Four side panels close a robot's pedestal and brace it against twisting. Each one fills the opening between two steel legs with 6 mm walls, 400 mm apart, from the foot plate up to the underside of a rail 657 mm higher. It stands 12 mm behind the legs' outer faces, about 287 mm from the pedestal's centre. When the arm hits its swivel stop, 6 kN m twists the pedestal, or about 5.2 kN of shear in each panel. Pallet trucks will bump into them. Painted with the rest of the pedestal; 1,200 a year.

The opening gives the outline: 400 × 657 mm, with 2 mm corners. What is left to choose is the sheet.

In 3 mm mild steel, 5.2 kN over the 400 mm width is 5,200 / (400 × 3) = 4.3 MPa. A flat panel of this size buckles in shear at roughly 70 MPa, so it braces the legs without ribs or folds. Thinner sheet would carry the shear too, but it dents sooner and is harder to weld to a 6 mm wall without burning through. The panel weighs 6.2 kg, which one person can hold in place for tacking.

It is laser-cut and has no holes. Plain edges butt against the legs and the foot for welding, and paint follows on the finished pedestal.

The model, in build123d:

```python
"""Pedestal panel, drawn lying flat: the origin is the middle of its inner face, x runs from leg to leg, y up the pedestal and z outward."""

import functools
import math
from collections import namedtuple
from build123d import *

PEDESTAL_H = 800
LOWER_ARM = 870
GAUGE_PIN = 6
PITCH_GAUGE_AT = (-62, 0)
EDGE = 0.5  # chamfer on turned edges
LEAD_IN = 1  # chamfer at the mouth of a milled seat
COARSE = {3: 0.5, 4: 0.7, 5: 0.8, 6: 1, 8: 1.25, 10: 1.5, 12: 1.75, 16: 2, 20: 2.5}
Bolts = namedtuple("Bolts", "n pcd m start", defaults=(0,))
Ring = namedtuple("Ring", "d od b")
Reducer = namedtuple("Reducer", "pilot flange seat head length out bore case carrier ratio")
SHOULDER_RV = Reducer(250, 295, 36, 71, 125, 215, 36, Bolts(16, 272, 12, 11.25), Bolts(12, 164, 16, 15), 141)
ELBOW_RV = Reducer(200, 238, 30, 58, 104, 170, 36, Bolts(12, 219, 10, 15), Bolts(12, 130, 12, 15), 139)
DOG_POCKET = (97, 49)  # width, and height above the pivot; further up it opens at 45 degrees
DOG_T, DOG_L, DOG_LEAN, DOG_RADII = 25, 172, 22, (48, 30, 12)  # radii: foot, waist, tip
DOG_SLEEVE = Ring(21, 30, 27)
PANEL_W = 240
PANEL_H = 160
PANEL_T = 4
PANEL_SCREWS = [(x, y) for x in (-110, 0, 110) for y in (-71, 71)]
Socket = namedtuple("Socket", "at cut pitch")
POWER_SOCKET, SIGNAL_SOCKET = SOCKETS = Socket((-76, 0), (35, 112), (32, 130)), Socket((-28, 0), (30, 58), (30, 76))  # power: housing size 24 B
LOBE = (250, 303, 72)
LOBE_BOLTS = Bolts(3, 118, 6, 90)
BRACKET_SCREWS = [(-112, -156), (-72, -177)]
HUB_COVER_T = 3
SHOULDER_DISH, ELBOW_DISH = 216, 168
HUB_COVER_RIM = 32
WINDOWS = (275, 610)
RAIL_W = 96
RAIL_SCREWS = [(x, z) for z in WINDOWS for x in (-34, 34)]
CLAMPS, RAIL_CLIPS = (220, 565), [(-34, 330), (-34, 535)]
SADDLE_PITCH = 66
SADDLE_SCREW = 5
RAIL_T = 6  # of every plate that a saddle or a clip is screwed to
WRIST_CLIP = (0, 62)
WRIST_R = 102
FAR_CHEEK = [(0, 0, WRIST_R), (-64, -142, 16), (64, -142, 16)]
BELT_COVER_SCREWS = [(s * x, z) for x, z in ((36, 82), (88, 10), (68, -62), (56, -144)) for s in (1, -1)]
BELT_COVER_T, WRIST_CAP_D, WRIST_CAP_T, WRIST_CAP_BOLTS = 5, 172, 2, Bolts(4, 158, 4, 45)
TOP_PLATE = (230, 250, 15)
BEAM_Y = 105
JAW_W = 325
JAW_T = 12
JAW_BOTTOM = -400
SENSORS, LIP_SCREWS = [(x, -322) for x in (-68, 68)], [(x, -362) for x in (-118, 118)]
JAW_SLOT, JAW_SLOTS = (56, 12, 5), [(x, -70) for x in (-95, 95)]
PAD = (290, 150, 4)
SHELF = (130, 250, 6)
PEDESTAL_TOP = (640, 25)
PEDESTAL_FOOT = (800, 20)
LEG = 100
LEG_PITCH = 500
PEDESTAL_SEAT = (510, 23)  # width and thickness of the band that is faced for the base after welding
PEDESTAL_RIM = 1  # chamfer round top and foot; so much is left where the top is faced
LEG_L = PEDESTAL_H - PEDESTAL_SEAT[1] - PEDESTAL_FOOT[1]
SIDE_PANEL_T = 3
Seat = namedtuple("Seat", "d z at mouth top lead", defaults=((0, 0), None, 8, LEAD_IN))  # a round cut down to z; mouth: where its lead-in lies
Boss = namedtuple("Boss", "d around z top")  # a pilot left standing in a round cut, with a lead-in at z = 0
Flat = namedtuple("Flat", "at w h r z top", defaults=(8,))  # a rounded rectangle cut down to z
Rim = namedtuple("Rim", "d z size", defaults=(LEAD_IN,))  # a chamfer round a cast boss that is faced at z
Groove = namedtuple("Groove", "d z width at root", defaults=((0, 0), 0))  # in a bore; with a root, round a pilot
Holes = namedtuple("Holes", "at d depth kind z thread pitch", defaults=("drill", 0, 0, 0))  # kind: drill, flat, ream, bottom ream or tap
Face_ = namedtuple("Face_", "plane cuts")


def top(z, x=0, y=0):
    return Plane((x, y, z), (1, 0, 0), (0, 0, 1))


def polar(r, angle, at=(0, 0)):
    return at[0] + r * math.cos(math.radians(angle)), at[1] + r * math.sin(math.radians(angle))


def circle_of(bolts, at=(0, 0)):
    return [polar(bolts.pcd / 2, bolts.start + k * 360 / bolts.n, at) for k in range(bolts.n)]


def grid(w, h, at=(0, 0)):
    return [(at[0] + i * w / 2, at[1] + j * h / 2) for i in (-1, 1) for j in (-1, 1)]


def tapped(at, m, thread, z=0, pitch=0, depth=0):
    pitch = pitch or COARSE[m]
    return Holes(at, m, depth or thread + 3 * pitch, "tap", z, thread, pitch)


def tapped_through(at, m, thick, z=0, pitch=0):
    return tapped(at, m, thick + 2 * (pitch or COARSE[m]), z, pitch)


def tap_drill(holes):
    return round((holes.d - holes.pitch) * 20 + 0.01) / 20


def revolved(points, plane=Plane.XY, rim=0):
    """The solid that an outline of (radius, z) sweeps about the plane's z axis; rim rounds its outermost corners."""
    with BuildPart() as solid:
        with BuildSketch(Plane(plane.origin, plane.x_dir, -plane.y_dir)) as half:
            with BuildLine():
                Polyline(points, close=True)
            make_face()
            if rim:
                fillet(half.vertices().group_by(Axis.X)[-1], rim)
        revolve(axis=Axis(plane.origin, plane.z_dir))
    return solid.part


def disc(d, z0, z1, bore=0, plane=Plane.XY):
    return revolved([(bore / 2, z0), (d / 2, z0), (d / 2, z1), (bore / 2, z1)], plane)


def cutter(cut):
    """What a cut removes, and the places where it does."""
    if isinstance(cut, Seat):
        r = cut.d / 2
        wall = [(r, cut.top)] if cut.mouth is None else [(r, cut.mouth - cut.lead), (r + cut.lead, cut.mouth), (r + cut.lead, cut.top)]
        return revolved([(0, cut.z), (r, cut.z), *wall, (0, cut.top)]), [cut.at]
    if isinstance(cut, Boss):
        r, big = cut.d / 2, cut.around / 2
        return revolved([(r, cut.z), (big, cut.z), (big, cut.top), (r - EDGE, cut.top), (r - EDGE, 0), (r, -EDGE)]), [(0, 0)]
    if isinstance(cut, Rim):
        r = cut.d / 2
        return revolved([(r - cut.size - 1, cut.z + 1), (r + 1, cut.z - cut.size - 1), (r + cut.size + 3, cut.z + 1)]), [(0, 0)]
    if isinstance(cut, Groove):
        return disc(cut.d, cut.z, cut.z + cut.width, cut.root), [cut.at]
    if isinstance(cut, Flat):
        with BuildPart() as pocket:
            with BuildSketch(top(cut.z)):
                SlotOverall(cut.w, cut.h) if 2 * cut.r == cut.h else SlotOverall(cut.h, cut.w, rotation=90) if 2 * cut.r == cut.w else RectangleRounded(cut.w,
                    cut.h, cut.r)
            extrude(amount=cut.top - cut.z)
        return pocket.part, [cut.at]
    r, floor, mouth = cut.d / 2, cut.z - cut.depth, cut.z + 6
    if cut.kind == "tap":
        core = tap_drill(cut) / 2
        wall = [(0, floor - 0.364 * core), (core, floor), (core, cut.z - cut.thread), (r, cut.z - cut.thread)]
    elif cut.kind == "ream":  # the reamer stops 1 short of the drill
        wall = [(0, floor - 0.364 * (r - 0.15)), (r - 0.15, floor), (r - 0.15, floor + 1), (r, floor + 1)]
    else:
        wall = [(0, floor - {"flat": 0, "bottom ream": 0.6}.get(cut.kind, 0.364) * r), (r, floor)]
    return revolved([*wall, (r, mouth), (0, mouth)]), cut.at


def machine(faces):
    """Takes the seats and holes of each face out of the part that is being built."""
    tools = [plane.location * Pos(*at) * tool for plane, cuts in faces for tool, spots in map(cutter, cuts) for at in spots]
    if tools:
        add(tools, mode=Mode.SUBTRACT)


def belt(circles, inset=0):
    """The outline that a belt makes round circles (x, y, radius), anticlockwise; it runs inside those with a negative radius."""
    wheels, runs = [(Vector(x, y), r - inset) for x, y, r in circles], []
    for (a, r), (b, s) in zip(wheels, wheels[1:] + wheels[:1]):
        out = (b - a).normalized().rotate(Axis.Z, -math.degrees(math.acos((r - s) / (b - a).length)))
        runs.append((a + out * r, b + out * s, out.rotate(Axis.Z, 90)))
    return Face(Wire([e for (p, q, way), (then, _, _) in zip(runs, runs[1:] + runs[:1]) for e in (Edge.make_line(p, q), Edge.make_tangent_arc(q, way, then))]))


def box_of(x0, x1, y0, y1, r):
    return [(x1 - r, y0 + r, r), (x1 - r, y1 - r, r), (x0 + r, y1 - r, r), (x0 + r, y0 + r, r)]


HUBS = [(0, SHOULDER_RV, SHOULDER_DISH, 6), (LOWER_ARM, ELBOW_RV, ELBOW_DISH, 4)]  # height, reducer, dish, screws in its cover
hub_cover_bolts = lambda dish, n: Bolts(n, dish + HUB_COVER_RIM / 2, 5, 180 / n)
Plate = namedtuple("Plate", "outline t holes windows taps rims", defaults=((), (), (), ()))  # rims: chamfers of outline and windows, below and above


def oblong(w, h, r, at=(0, 0)):
    return box_of(at[0] - w / 2, at[0] + w / 2, at[1] - h / 2, at[1] + h / 2, r)


def plate_face(plate):
    """What the laser cuts; an outline that is one number is a disc of that diameter."""
    outline, windows = belt(plate.outline) if isinstance(plate.outline, list) else None, [belt(w) for w in plate.windows]
    with BuildSketch() as flat:
        add(outline) if outline else Circle(plate.outline / 2)
        for d, spots in plate.holes:
            with Locations(*spots):
                Circle(d / 2, mode=Mode.SUBTRACT)
        if windows:
            add(windows, mode=Mode.SUBTRACT)
    return flat.face()


def plate_taps(plate):
    return [Face_(top(plate.t), [tapped_through(spots, m, plate.t, pitch=fine[0] if fine else 0) for m, spots, *fine in plate.taps])]


def flat_plate(plate, faces=()):
    with BuildPart() as part:
        extrude(plate_face(plate), plate.t, dir=(0, 0, 1))
        for side, size in zip((0, -1), plate.rims):
            chamfer([e for wire in part.faces().sort_by(Axis.Z)[side].wires() if len(wire.edges()) > 1 for e in wire.edges()], size)
        machine([*plate_taps(plate), *faces])
    return part.part


saddle_screws = lambda at: [(at[0] + s * SADDLE_PITCH / 2, at[1]) for s in (-1, 1)]
HATCH, HATCH_W, HATCH_SCREWS, HATCH_T = (50, 0), 74, grid(88, 88), 4
HATCH_COVER = 100
GASKET_T = 1
BOARD_AT = (0, 10)
BOARD_SCREWS = grid(60, 40)
BATTERY_AT, BATTERY_SCREWS = (0, -26), [(-31, 0), (31, 0)]
shifted = lambda points, by: [(x + by[0], y + by[1]) for x, y in points]
BRACKET_CLAMP, BRACKET_CLIP = (-96, -252), (-96, -306)
SHELF_SCREWS = grid(96, 50)
JAW_TOP, JAW_SHOULDER = 30, -22
JAW_OUTLINE = [(JAW_W / 2 - 4, JAW_BOTTOM + 4, 4), (JAW_W / 2 - 6, JAW_SHOULDER - 44, 6), (JAW_W / 2 - 36, JAW_SHOULDER - 6, 6), (94, JAW_SHOULDER + 8, -8),
               (80, JAW_TOP - 6, 6),
               (-80, JAW_TOP - 6, 6), (-94, JAW_SHOULDER + 8, -8), (36 - JAW_W / 2, JAW_SHOULDER - 6, 6), (6 - JAW_W / 2, JAW_SHOULDER - 44, 6),
               (4 - JAW_W / 2, JAW_BOTTOM + 4, 4)]
DOG_WAIST = polar(DOG_POCKET[0] / 2 + DOG_RADII[1], DOG_LEAN, polar(DOG_POCKET[1], 90 + DOG_LEAN))  # leaning, its flank lies on the pocket's wall
DOG_OUTLINE = [(0, 0, DOG_RADII[0]), (*DOG_WAIST, -DOG_RADII[1]), (0, DOG_L, DOG_RADII[2]), (-DOG_WAIST[0], DOG_WAIST[1], -DOG_RADII[1])]
ANCHOR_HOLE, ANCHORS = 26, grid(710, 710) + [polar(355, a) for a in range(0, 360, 90)]
PLATES = {
    "pedestal top": Plate(oblong(PEDESTAL_TOP[0], PEDESTAL_TOP[0], 45), PEDESTAL_TOP[1],
                          rims=(PEDESTAL_RIM, PEDESTAL_RIM + PEDESTAL_TOP[1] - PEDESTAL_SEAT[1])),
    "pedestal foot": Plate(oblong(PEDESTAL_FOOT[0], PEDESTAL_FOOT[0], 30), PEDESTAL_FOOT[1],
                           [(ANCHOR_HOLE, ANCHORS)], [oblong(400, 400, 40)], rims=(PEDESTAL_RIM,) * 2),
    "pedestal panel": Plate(oblong(LEG_PITCH - LEG, LEG_L - LEG, 2), SIDE_PANEL_T),
    "connector plate": Plate(oblong(PANEL_W, PANEL_H, 6), PANEL_T, [(6.6, PANEL_SCREWS)],
                             [*(oblong(*s.cut, 3, s.at) for s in SOCKETS), oblong(HATCH_W, HATCH_W, 4, HATCH)],
                             [(4, [p for s in SOCKETS for p in grid(*s.pitch, s.at)] + shifted(HATCH_SCREWS, HATCH))]),
    "battery gasket": Plate(oblong(HATCH_COVER, HATCH_COVER, 5), GASKET_T, [(4.5, HATCH_SCREWS)], [oblong(HATCH_W, HATCH_W, 4)]),
    "battery cover": Plate(oblong(HATCH_COVER, HATCH_COVER, 5), HATCH_T, [(4.5, HATCH_SCREWS)], (),
                           [(3, shifted(BOARD_SCREWS, BOARD_AT) + shifted(BATTERY_SCREWS, BATTERY_AT))]),
    "conduit bracket": Plate([(*BRACKET_SCREWS[0], 11), (BRACKET_CLIP[0] - 10, BRACKET_CLIP[1], 11), (BRACKET_CLIP[0] + 10, BRACKET_CLIP[1], 11),
                              (*BRACKET_SCREWS[1], 11)], RAIL_T, [(9, BRACKET_SCREWS)], (),
                             [(SADDLE_SCREW, [(BRACKET_CLAMP[0], BRACKET_CLAMP[1] + s * SADDLE_PITCH / 2) for s in (1, -1)]), (6, [BRACKET_CLIP])]),
    "swivel dog": Plate(DOG_OUTLINE, DOG_T, [(DOG_SLEEVE.od + 0.6, [(0, 0)])]),
    "lobe cap": Plate(2 * LOBE[2] - 8, HUB_COVER_T, [(6.6, circle_of(LOBE_BOLTS))]),
    "shoulder cover": Plate(SHOULDER_DISH + HUB_COVER_RIM, HUB_COVER_T, [(5.5, circle_of(hub_cover_bolts(*HUBS[0][2:])))]),
    "elbow cover": Plate(ELBOW_DISH + HUB_COVER_RIM, HUB_COVER_T, [(5.5, circle_of(hub_cover_bolts(*HUBS[1][2:])))]),
    "conduit rail": Plate(box_of(-RAIL_W / 2, RAIL_W / 2, CLAMPS[0] - 22, WINDOWS[1] + RAIL_W / 2, 22), RAIL_T, [(6.6, RAIL_SCREWS)], (),
                          [(SADDLE_SCREW, [p for z in CLAMPS for p in saddle_screws((0, z))]), (6, RAIL_CLIPS)], rims=(EDGE, EDGE)),
    "wrist cap": Plate(WRIST_CAP_D, WRIST_CAP_T, [(4.5, circle_of(WRIST_CAP_BOLTS)), (20, [(0, 0)])]),
    "wrist belt cover": Plate([(x, z, r - 2) for x, z, r in FAR_CHEEK], BELT_COVER_T,
                              [(5.5, BELT_COVER_SCREWS), (6.6, [WRIST_CLIP]), (GAUGE_PIN + 2, [(-PITCH_GAUGE_AT[0], 0)])]),
    "gripper plate": Plate(oblong(*TOP_PLATE[:2], 10), TOP_PLATE[2], [(100, [(0, 0)])]),
    "gripper shelf": Plate(oblong(*SHELF[:2], 6), SHELF[2], [(9, [(0, -BEAM_Y), (0, BEAM_Y)])], (), [(5, SHELF_SCREWS)]),
    "jaw plate": Plate(JAW_OUTLINE, JAW_T, (), [oblong(*JAW_SLOT, at) for at in JAW_SLOTS], [(5, LIP_SCREWS), (18, SENSORS, 1)], rims=(EDGE, EDGE)),
    "jaw pad": Plate(oblong(*PAD[:2], 10), PAD[2])}


@functools.cache
def make_pedestal_panel():
    return flat_plate(PLATES["pedestal panel"])


result = make_pedestal_panel()
```
